Carries a servo motor's torque into a grease-filled reducer above it. Heights are from the motor shaft's shoulder.

- Shaft: 22 mm, 38 mm long, with a 6 x 6 key from 5.5 to 30.5 mm and an M6 thread in its end.
- A lip seal for a 40 mm shaft runs on the part from 30 to 38 mm. Below it is a fixed 42 mm bore.
- From 52 mm upward everything must pass a 25 mm bore. From 69.5 to 90.5 mm two swinging discs leave only 24 mm free about the axis.
- It drives two gears on opposite sides, 36 mm from the axis: 36 teeth, module 1.5, 20 degrees, profile shift -0.4, from 109 to 116 mm.
- 14.3 N m peak, 2,000 rpm, both directions.
- No grease may leak down along the shaft.
- 200 a year.

At module 1.5 and 36 mm centres, the mating 36 teeth leave 12 for the pinion. Twelve would be undercut, so they get a shift of +0.4, which matches the gears' -0.4. The tip is 22.2 mm and passes the 25 mm bore and the 24 mm that the discs leave.

Peak torque puts 14.3/0.009/2 = 794 N on each mesh. On 7 mm of face, with a form factor of about 3, that is some 230 MPa at the root, so I use case-hardened 16MnCr5. A 15 mm neck below the teeth lets the hob run out; it sees 22 MPa in torsion.

The 40 mm hub is ground for the seal, with a lead-in down to 36 mm for the lip. The bore ends in a 30 mm relief, where the keyway's slotting tool runs out. Inner corners there have 0.6 mm radii against quench cracks. A 6.6 mm hole takes one long M6 from the top, with a sealing washer under its head.

CAD program (CadQuery, mm):

```python
"""Input pinion."""

from math import acos, cos, degrees, pi, radians, sin, tan
import cadquery as cq

CLEAR = {3: 3.4, 4: 4.5, 5: 5.5, 6: 6.6, 8: 9, 10: 11, 14: 15}
LEAD = 0.5  # lead-in of holes and small spigots
BIG_LEAD = 1


def polar(r, angle):
    return r * cos(radians(angle)), r * sin(radians(angle))


Z_SEAT = 537
MODULE = 1.5
SUN_TEETH = 12
SHIFT = 0.4
BACKLASH = 0.06
PRESSURE_ANGLE = 20
PLANET_Z = 39
PLANET_T = 7
SEAT_H = 32
Z_RING = Z_SEAT - SEAT_H
ADAPTER_H = 50
Z_MOTOR = Z_RING - ADAPTER_H
SEAL_BORE = 40
LIP_LEAD = (2, 5.5)  # radial and axial: the shaft's lead-in for that seal
SHAFT_D = 22
SHAFT_SHOULDER = 12
SHAFT_M = 6
KEY = 6
KEYWAY_TO = 13.8
Z_PINION = Z_MOTOR + SHAFT_SHOULDER
PINION_L = Z_SEAT + PLANET_Z + PLANET_T - Z_PINION
PINION_HUB_L, PINION_BORE_L, KEYWAY_L, CHIP_ROOM_D, QUENCH_R = 48, 39, 33, 30, 0.6
PINION_SHANK_D, PINION_NECK_D, PINION_NECK_L, SUN_W = 22, 15, 16, 10
SUN_TIP_D = MODULE * (SUN_TEETH + 2 + 2 * SHIFT)
PINION_HUB = [(SEAL_BORE / 2 - BIG_LEAD, 0), (SEAL_BORE / 2, BIG_LEAD), (SEAL_BORE / 2, PINION_HUB_L - LIP_LEAD[1]), (SEAL_BORE / 2 - LIP_LEAD[0], PINION_HUB_L)]
PINION_SHANK = [(PINION_SHANK_D / 2 + 2, PINION_HUB_L), (PINION_SHANK_D / 2, PINION_HUB_L + 2), (PINION_SHANK_D / 2, PINION_L - SUN_W - PINION_NECK_L - 10),
                (PINION_NECK_D / 2, PINION_L - SUN_W - PINION_NECK_L), (PINION_NECK_D / 2, PINION_L - SUN_W), (SUN_TIP_D / 2, PINION_L - SUN_W),
                (SUN_TIP_D / 2, PINION_L - BIG_LEAD), (SUN_TIP_D / 2 - BIG_LEAD, PINION_L)]
PINION_BORE = [(SHAFT_D / 2 + LEAD, 0), (SHAFT_D / 2, LEAD), (SHAFT_D / 2, KEYWAY_L), (CHIP_ROOM_D / 2, KEYWAY_L), (CHIP_ROOM_D / 2, PINION_BORE_L)]


def gear_outline(teeth, shift, start=0):
    """An involute spur gear, with a tooth at the angle start."""
    alpha, pitch_r = radians(PRESSURE_ANGLE), MODULE * teeth / 2
    base_r, tip_r, root_r = pitch_r * cos(alpha), pitch_r + MODULE * (1 + shift), pitch_r - MODULE * (1.25 - shift)
    at_base = (MODULE * (pi / 2 + 2 * shift * tan(alpha)) - BACKLASH) / (2 * pitch_r) + tan(alpha) - alpha
    low_r = max(base_r, root_r)
    flank = [(r, degrees(at_base - tan(acos(base_r / r)) + acos(base_r / r))) for r in (low_r + (tip_r - low_r) * (k / 5) ** 1.5 for k in range(6))]
    step, foot = 360 / teeth, flank[0][1]
    sketch = cq.Workplane("XY").moveTo(*polar(root_r, start - foot))
    for a in (start + k * step for k in range(teeth)):
        if root_r < low_r:
            sketch = sketch.lineTo(*polar(low_r, a - foot))
        sketch = (
            sketch.spline([polar(r, a - half) for r, half in flank[1:]], includeCurrent=True)
            .threePointArc(polar(tip_r, a), polar(tip_r, a + flank[-1][1]))
            .spline([polar(r, a + half) for r, half in flank[-2::-1]], includeCurrent=True)
        )
        if root_r < low_r:
            sketch = sketch.lineTo(*polar(root_r, a + foot))
        sketch = sketch.threePointArc(polar(root_r, a + step / 2), polar(root_r, a + step - foot))
    return sketch.close()


teeth = gear_outline(SUN_TEETH, SHIFT).extrude(SUN_W)
gaps = cq.Workplane("XY").circle(SUN_TIP_D).extrude(SUN_W).cut(teeth)
keyway = (
    cq.Workplane("XY")
    .box(KEYWAY_TO, KEY, KEYWAY_L, centered=(False, True, False))
    .edges("|Z")
    .fillet(QUENCH_R)
)
screw_hole = cq.Workplane("XY").circle(CLEAR[SHAFT_M] / 2).extrude(PINION_L)

pinion = (
    cq.Workplane("XZ")
    .polyline([(0, PINION_BORE_L), *PINION_BORE[::-1], *PINION_HUB, *PINION_SHANK, (0, PINION_L)])
    .close()
    .revolve(360, (0, 0), (0, 1))
    .edges("%CIRCLE")
    .filter(lambda e: abs(e.radius() - CHIP_ROOM_D / 2) < 1e-4)
    .fillet(QUENCH_R)
    .cut(gaps.translate((0, 0, PINION_L - SUN_W)))
    .cut(keyway)
    .cut(screw_hole)
)

result = pinion
```
